The lower end of each air-filled tube in a soft arm has to be closed, and this is the stopper. Measure from the tube's end, positive into the tube.

The tube is latex with a 13.5 mm bore and a 2 mm wall. Thread wound round it limits its swelling, and with its skin it measures 18.3 mm outside at the end. Two more tubes stand beside it at 19.5 mm between centres, each with the same stopper. The rubber stays straight wherever the stopper fills it, so keep that to 22 mm.

Air inside reaches 276 kPa and must neither leak nor push the stopper out. The stopper hangs at the far end of the arm, where every gram reduces the bend. Its outer face is the arm's tip and may be handled or knocked. Three per arm makes 36 a year.

The pressure acts on the stopper's 14 mm ridge with 0.276 MPa x 154 mm² = 42 N, so friction alone is not a safe hold. Behind the ridge I turn a groove 0.7 mm deep with a 10.7 mm floor. Two cable ties of up to 4.8 mm width fit there and squeeze the latex in, which both seals and holds.

The ridge is 0.5 mm over the bore, a little that the wall can absorb. A 12.5 mm tip leads the 19 mm nose in.

Outside, a cap of 18.5 mm diameter and 2 mm thickness covers the cut end of the tube and stays 1 mm clear of its neighbours. Its outer edge has a 0.8 mm chamfer.

Acetal is light and turns well from bar. A 9 mm blind hole, 13 mm deep, takes out more than 1 g and leaves 1.8 mm of wall under the ties.

The part in build123d (millimetres):

```python
"""Tip plug."""

import math
from build123d import *

CUFF = 15.5  # the tied part of each end, which stays straight
PLUG_CAP = 2
NOSE_L, NOSE_TIP_D, NOSE_LEAD_IN = 19, 12.5, 2
RIDGE_D, GROOVE_D = 14, 12.6  # the ridges press the latex lightly against its threads; the ties make the seal
GROOVE_START, FLANK = 3, 0.9  # from the tube's end; one groove, up to the cuff's end, takes both ties
NOSE_BORE, NOSE_BORE_DEPTH = 9, 13
PLUG_CAP_D = 18.5
EDGE = 0.4
DRILL_POINT = 118


def half_section(corners):
    """The sketch of a round piece from its (radius, z) corners."""
    with BuildSketch(Plane.XZ, mode=Mode.PRIVATE) as section:
        Polygon(*corners, align=None)
    return section.sketch


def cuff_outline(r, sink):
    """The nose's (radius, z) corners, from the tube's end up to the ridge: r is the ridge's radius, and sink the groove's depth."""
    return [(r, 0), (r, GROOVE_START), (r - sink, GROOVE_START + FLANK), (r - sink, CUFF - FLANK), (r, CUFF)]


def nose_outline():
    """From the nose's tip toward the tube's end: a lead-in, the ridge, and the groove under the ties."""
    return [(NOSE_TIP_D / 2, NOSE_L), (RIDGE_D / 2, NOSE_L - NOSE_LEAD_IN), *cuff_outline(RIDGE_D / 2, (RIDGE_D - GROOVE_D) / 2)[:0:-1]]


def plug_outline():
    cap = PLUG_CAP_D / 2
    return nose_outline() + [(RIDGE_D / 2, 0), (cap, 0), (cap, 2 * EDGE - PLUG_CAP), (cap - 2 * EDGE, -PLUG_CAP)]


def drilled(d, depth):
    """A hole in the nose, with the drill's point."""
    return [(0, NOSE_L), (d / 2, NOSE_L), (d / 2, NOSE_L - depth), (0, NOSE_L - depth - d / 2 / math.tan(math.radians(DRILL_POINT / 2)))]


with BuildPart() as plug:
    revolve(half_section([(0, NOSE_L), *plug_outline(), (0, -PLUG_CAP)]), Axis.Z)
    revolve(half_section(drilled(NOSE_BORE, NOSE_BORE_DEPTH)), Axis.Z, mode=Mode.SUBTRACT)

result = plug.part
```
